On a stretch wrapper's carriage, this arm reaches back from an upright tube and holds the film brake over the roll.

Zero is the spindle axis, at the tube's upper end. The tube is 120 mm wide, 50 mm deep and 3 mm thick, in mild steel; its middle is 200 mm forward. The brake's bearing housing sits 59 mm up, on a 110 mm flange. Below the flange hangs a 66 mm spigot, 44 mm long. Four M5 screws come from below on a 90 mm circle, at 45 degrees to the arm. The brake's terminal box needs its leads from below, 77 mm forward. One cable arrives from the left and one leaves on the right, each through an M12 gland; a third comes up inside the tube.

The film pulls the spindle sideways with 160 N, 490 mm below the brake's seat, round after round. Make 1,000 a year.

The sideways pull twists the arm with 160 N x 0.49 m = 78 N m, so a flat plate will not do. I fold a shallow box, open at the bottom, from one blank of 3 mm S235: 290 mm long, 120 mm wide and 59 mm deep, with flaps on all four sides. It is as wide as the tube, so its side and front walls stand on the tube's walls and are welded there.

The side walls, 117 mm apart, take the twist as a pair of 670 N forces. Over the 175 mm from tube to spindle that gives 117 N m on 1,740 mm3, or 67 MPa.

The top has a 66.4 mm hole for the spigot, four 5.5 mm screw holes and an 18 mm hole under the terminal box. Its rear end lies 65 mm behind the spindle, 10 mm past the flange. Being 59 mm deep, the box hides the spigot and the cables. The open underside leaves room to reach the screws. Each side wall has a 12.2 mm gland hole, 24 mm below the top.

CAD program (FreeCAD, mm):

```python
"""Top arm. Drawn open side up; zero is the middle of the top's outer face, 80 mm forward of the spindle axis."""

import math
import FreeCAD as App
import Part
from FreeCAD import Vector

SIDES = (1, -1)
CLEAR = {3: 3.4, 4: 4.5, 5: 5.5, 6: 6.6, 8: 9, 10: 11, 12: 13.5}  # clearance holes, ISO 273
UPRIGHT_X, UPRIGHT_D, CARRIAGE_HALF, CARRIAGE_T = -47, 50, 60, 3
UPRIGHT_FRONT = UPRIGHT_X + UPRIGHT_D / 2
TOP_ARM_Z, TOP_ARM_TOP, TOP_ARM_END, GLAND_AT = 997, 1056, -312, (-60, 1032)
SPINDLE_X = -247
HOUSING_D = 66
BRAKE_PCD = 90
BRAKE_BOX_X = -170
BRAKE_LEAD_D = 18
GLAND_HOLE = 12.2


def polar(r, degrees):
    return r * math.cos(math.radians(degrees)), r * math.sin(math.radians(degrees))


def block(xs, ys, zs):
    corner = Vector(min(xs), min(ys), min(zs))
    return Part.makeBox(abs(xs[1] - xs[0]), abs(ys[1] - ys[0]), abs(zs[1] - zs[0]), corner)


def peg(d, start, end):
    start, end = Vector(*start), Vector(*end)
    return Part.makeCylinder(d / 2, (end - start).Length, start, end - start)


def rounded_block(span, run, bottom, top, r):
    """Block with its two bottom edges along Y rounded."""
    body = block((-span / 2, span / 2), (-run / 2, run / 2), (bottom, top))
    edges = [e for e in body.Edges if abs(e.CenterOfMass.z - bottom) < 0.01 and abs(e.CenterOfMass.x) > 1]
    return body.makeFillet(r, edges)


def fold(span, run, height, t, r):
    """Sheet of thickness t with a flap bent up at each end of the span, bent with the inside radius r."""
    outside = rounded_block(span, run, 0, height, r + t)
    inside = rounded_block(span - 2 * t, run, t, height, r)
    return outside.cut(inside)


def pan(length, width, height, t):
    """Sheet with four flaps bent up, its floor on z = 0; the long flaps close the corners."""
    ends = fold(length, width - 4 * t, height, t, t)
    sides = fold(width, length - 4 * t, height, t, t).rotated(Vector(0, 0, 0), Vector(0, 0, 1), 90)
    flaps = []
    for s in SIDES:
        flaps.append(block((-length / 2, length / 2), (s * (width / 2 - t), s * width / 2), (2 * t, height)))
        flaps.append(block((s * (length / 2 - t), s * length / 2), (1.2 * t - width / 2, width / 2 - 1.2 * t), (2 * t, height)))
    return ends.multiFuse([sides] + flaps).removeSplitter()


TOP_ARM_MID = (TOP_ARM_END + UPRIGHT_FRONT) / 2
BRAKE_SCREWS = [polar(BRAKE_PCD / 2, a) for a in (45, 135, 225, 315)]

x = SPINDLE_X - TOP_ARM_MID
arm = pan(UPRIGHT_FRONT - TOP_ARM_END, 2 * CARRIAGE_HALF, TOP_ARM_TOP - TOP_ARM_Z, CARRIAGE_T)
for d, points in ((HOUSING_D + 0.4, [(x, 0)]), (CLEAR[5], [(x + a, b) for a, b in BRAKE_SCREWS]), (BRAKE_LEAD_D, [(BRAKE_BOX_X - TOP_ARM_MID, 0)])):
    for point in points:
        arm = arm.cut(peg(d, (*point, 0), (*point, CARRIAGE_T)))
gland_x, gland_z = GLAND_AT[0] - TOP_ARM_MID, TOP_ARM_TOP - GLAND_AT[1]
arm = arm.cut(peg(GLAND_HOLE, (gland_x, -CARRIAGE_HALF, gland_z), (gland_x, CARRIAGE_HALF, gland_z)))  # M12 x 1.5 glands

result = arm
Part.show(result)
```
